Four pivots in the robot's levelling links have an eye that overhangs a single lug. Design the pin that joins the two; 1,200 are needed a year.

Take the lug's front face as zero. The aluminium lug is 55 mm thick with a 50 mm bore, and its back has a recess of 80 mm, 9 mm deep. A cap closes this recess; its rim reaches 8 mm in and leaves 73 mm free. The eye starts 5 mm in front and is 70 mm wide. Its two bearings have 50 mm bores. A ring on the pin, 14 mm long, stands between the lug's face and the inner one, and the outer one ends 66 mm from zero. A self-locking nut, M50 × 1.5 and 14 mm thick, sets them. A cap over the eye leaves 10 mm of room beyond its face.

The link pulls or pushes with up to 6.2 kN at the eye's middle. At one pivot the grease can only come in from the lug's side.

The pin is a cantilever. From the lug's face to the eye's middle is 5 + 35 = 40 mm, so 6.2 kN gives 248 N m. On a 50 mm pin with a 14 mm hole that is about 20 MPa. The bearings set the diameter, not the strength.

I turn it from tempered 42CrMo4 and grind the seats. The part in the lug is 0.05 mm over size for a press fit, and a head of 68 × 8 mm sits in the rear recess and takes the nut's pull. The rest is ground to 50 mm for the bearings.

The M50 × 1.5 thread stands two pitches out of the nut and ends 8 mm above the eye's face, 2 mm short of the cap. A 14 mm hole runs right through, so grease pressed in behind the lug reaches the bearings.

CAD program (build123d, mm):

```python
"""Link pin. z = 0 is under its head, on the floor of the lug's recess; the lug's front face is at z = 46, and z runs toward the nut."""

import math
from types import SimpleNamespace as Sizes
from build123d import *

PRESS = 0.05
PITCH = {3: 0.5, 4: 0.7, 5: 0.8, 6: 1, 8: 1.25, 10: 1.5, 12: 1.75, 16: 2, 18: 1.5, 20: 2.5, 24: 3}
PIN_D, PIN_HEAD, PIN_PITCH = 50, 68, 1.5
RECESS = 9
EYE_GAP = 5
LUG_W = 55
NUT_W = 14
EYE_W = 70
DOWN = (Align.CENTER, Align.CENTER, Align.MAX)
FLIP = Rot(180, 0, 0)
FEATURES = []  # the machined features of the piece in hand, in order


def on(z, points=((0, 0),), down=False):
    """Places on the face at z, which looks up or down."""
    return [Pos(x, y, z) * (FLIP if down else Pos()) for x, y in points]


def outline(points):
    """A polygon; a third number rounds that corner."""
    face = Face(Wire.make_polygon([p[:2] for p in points]))
    for x, y, r in (p for p in points if len(p) > 2):
        face = face.fillet_2d(r, [face.vertices().sort_by_distance((x, y, 0))[0]])
    return face if face.normal_at().Z > 0 else -face


def place(shape, places, mode=Mode.ADD):
    add([shape.moved(at) for at in places], mode=mode)


def turned(profile, places=(Pos(),), mode=Mode.ADD):
    """Revolves a profile of (r, z) about Z at each place."""
    place(Solid.revolve(Plane.XZ * outline(profile), 360, Axis.Z), places, mode)


def note(kind, places, **sizes):
    FEATURES.append(Sizes(kind=kind, places=list(places), **sizes))


def drill(places, d, depth, through=True, kind="drill", pitch=0):
    note(kind, places, d=d, depth=depth, through=through, pitch=pitch)
    with Locations(*places):
        Cylinder(d / 2, depth, align=DOWN, mode=Mode.SUBTRACT)


def radial(r, z, angles):
    return [Rot(0, 0, a) * Pos(r, 0, z) * Rot(0, 90, 0) for a in angles]


def lathe(profile, threads=()):
    """The turned shape; a third number is a shoulder's fillet. Threads are (diameter, pitch, z at the free end, z at the relief, outside or not)."""
    note("turn", [], profile=[p[:2] for p in profile], fillets={k: p[2] for k, p in enumerate(profile) if len(p) > 2}, threads=threads)
    turned(profile)


def stud(d, shoulder, length, pitch=None):
    """A threaded end with its relief and chamfer, from the shoulder outward."""
    pitch, way, r = pitch or PITCH[d], math.copysign(1, length), d / 2
    root, relief = round(r - 0.75 * pitch, 1), shoulder + way * 2 * pitch
    return [(root, shoulder), (root, relief), (r, relief), (r, shoulder + length - way * pitch), (r - pitch, shoulder + length)]


def stud_thread(d, shoulder, length, pitch=None):
    pitch = pitch or PITCH[d]
    return d, pitch, shoulder + length, shoulder + math.copysign(2 * pitch, length), True


seat = LUG_W - RECESS
grip = LUG_W + EYE_GAP + EYE_W - 2 * RECESS
passage = 7
outlet = 0

r, head, end = PIN_D / 2, PIN_HEAD / 2, grip + NUT_W + 2 * PIN_PITCH
tail = PIN_D, grip - 4, end - grip + 4, PIN_PITCH
with BuildPart() as pin:
    lathe([(passage, -8), (head - 1, -8), (head, -7), (head, 0), (r + PRESS / 2, 0), (r + PRESS / 2, seat - 1), (r, seat), (r, tail[1]), *stud(*tail), (passage, end)], [stud_thread(*tail)])
    if outlet:  # unused here, as the grease passage runs right through
        drill(on(end), 16, end + 5 - outlet, False)
        drill(radial(r, outlet, (0,)), 5, r - 6)

result = pin.part
```
